In a small gripper, a rising piston rod must push a jaw sideways. This lever joins them. Positions are in mm from its pivot, a fixed 3 mm hardened pin.

1. The rod's axis stands 9 to one side. Its eye, 4.2 wide and 3.03 high, moves from 3 below the pivot to 3.6 above. Its floor and roof are flat for 2.9 each side of the rod's axis, then flare at 45 degrees.
2. The jaw's upright slot, 3.03 wide, moves from 2.73 on the rod's side of the pivot to 3.27 beyond it. The slot's roof is 8.6 above the pivot and its mouth 5.5 above; below the mouth, the lever works in a pocket 4.2 wide in the jaw.
3. The ratio of rod travel to jaw travel stays at 1.1 throughout.
4. A mirrored lever enters the same eye from the far side, and the two must not touch.
5. The floor of the gripper's body lies 4.6 below the pivot.
6. Worst load: 393 N at the rod and 432 N at the jaw.
7. Greased, 3,000 a year.

Two arms at right angles, each with a round tip in a straight slot, keep the ratio constant. I make them 7.7 and 7 mm long, which gives 1.1 and a swing of 51 degrees.

With the rod's arm level, a full 3 mm tip would reach 9.2 mm and cross the rod's axis into the other lever. I cut its nose off 0.9 mm past the tip's centre, which leaves about 0.6 mm between the two.

Behind each tip the arm narrows to 1.7 mm so that it clears the slot's edges as it tilts. This is the weakest place: 432 N x 2 mm on about 1.8 mm³ gives roughly 480 MPa. That and the tip's line contact call for 16MnCr5, milled and case-hardened, with its bore ground for 0.03 mm of play. The lever is 4 mm thick, and 0.4 mm chamfers lead it into eye and pocket.

The model, in FreeCAD:

```python
"""Lever."""

import math
import FreeCAD as App
import Part
from FreeCAD import Vector

SIDES = (-1, 1)
LEAD = 0.3  # lead-in chamfers and broken edges
LINK_PLAY = 0.03  # play of the levers on their pins and at their tips
PIVOT_D = 3
ROD_ARM, JAW_ARM, LEVER_T, HUB_R = 7.7, 7, 4, 2.8
LEVER_CHAMFER = 0.4  # leads it into the rod's eye and the jaw's pocket
TIP_D, TIP_NOSE = 3, 0.9  # the tips that meet in the rod are cut off this far past their centres
NECK_R, NECK_ANGLE = 1.1, 48  # relief behind each tip
CROOK_R = 1.5


def line(start, end):
    return Part.LineSegment(start, end).toShape()


def arc(start, middle, end):
    return Part.Arc(start, middle, end).toShape()


def lever_arm(length):
    """Along x from the pivot to a round tip, with a neck behind the tip: the points of its upper flank."""
    tip_r = TIP_D / 2
    angle = math.radians(NECK_ANGLE)
    back = Vector(-math.cos(angle), math.sin(angle), 0)
    relief = Vector(length, 0, 0) + back * (tip_r + NECK_R)
    angle = math.atan2(relief.y, relief.x) + math.acos((HUB_R + NECK_R) / relief.Length)
    normal = Vector(math.cos(angle), math.sin(angle), 0)
    heel, neck, root = Vector(length, 0, 0) + back * tip_r, relief - normal * NECK_R, normal * HUB_R
    hollow = relief - (normal + back).normalize() * NECK_R  # middle of the relief
    return root, neck, hollow, heel


def lever_outline():
    """Pivot at the origin, the rod's arm along x and the jaw's along y."""
    tip_r = TIP_D / 2
    root, neck, hollow, heel = lever_arm(ROD_ARM)
    low_root, low_neck, low_hollow, low_heel = [Vector(p.x, -p.y, 0) for p in (root, neck, hollow, heel)]
    jaw_arm = [Vector(p.y, p.x, 0) for p in lever_arm(JAW_ARM)]
    jaw_root, jaw_neck, jaw_hollow, jaw_heel = jaw_arm
    back_root, back_neck, back_hollow, back_heel = [Vector(-p.x, p.y, 0) for p in jaw_arm]

    # the rod's tip is cut off flat
    nose_x, nose_y = ROD_ARM + TIP_NOSE, math.sqrt(tip_r**2 - TIP_NOSE**2)
    low_nose, nose = Vector(nose_x, -nose_y, 0), Vector(nose_x, nose_y, 0)

    # the fillet between the arms touches both flanks
    outward = (root + jaw_root).normalize()
    crook = outward * ((HUB_R + CROOK_R) * HUB_R / outward.dot(root))
    crook_start = crook - root * (CROOK_R / HUB_R)
    crook_end = crook - jaw_root * (CROOK_R / HUB_R)

    edges = [
        arc(back_root, Vector(-1, -1, 0).normalize() * HUB_R, low_root),
        line(low_root, low_neck),
        arc(low_neck, low_hollow, low_heel),
        arc(low_heel, Vector(ROD_ARM, -tip_r, 0), low_nose),
        line(low_nose, nose),
        arc(nose, Vector(ROD_ARM, tip_r, 0), heel),
        arc(heel, hollow, neck),
        line(neck, crook_start),
        arc(crook_start, crook - outward * CROOK_R, crook_end),
        line(crook_end, jaw_neck),
        arc(jaw_neck, jaw_hollow, jaw_heel),
        arc(jaw_heel, Vector(0, JAW_ARM + tip_r, 0), back_heel),
        arc(back_heel, back_hollow, back_neck),
        line(back_neck, back_root),
    ]
    return Part.Face(Part.Wire(edges))


lever = lever_outline().translated(Vector(0, 0, -LEVER_T / 2)).extrude(Vector(0, 0, LEVER_T))
lever = lever.makeChamfer(LEVER_CHAMFER, [e for e in lever.Edges if abs(e.CenterOfMass.z) > LEVER_T / 4])

hole_r = (PIVOT_D + LINK_PLAY) / 2
lever = lever.cut(Part.makeCylinder(hole_r, LEVER_T, Vector(0, 0, -LEVER_T / 2)))
for side in SIDES:
    lead_in = Part.makeCone(hole_r, hole_r + LEAD, LEAD, Vector(0, 0, side * (LEVER_T / 2 - LEAD)), Vector(0, 0, side))
    lever = lever.cut(lead_in)

result = lever
Part.show(result)
```
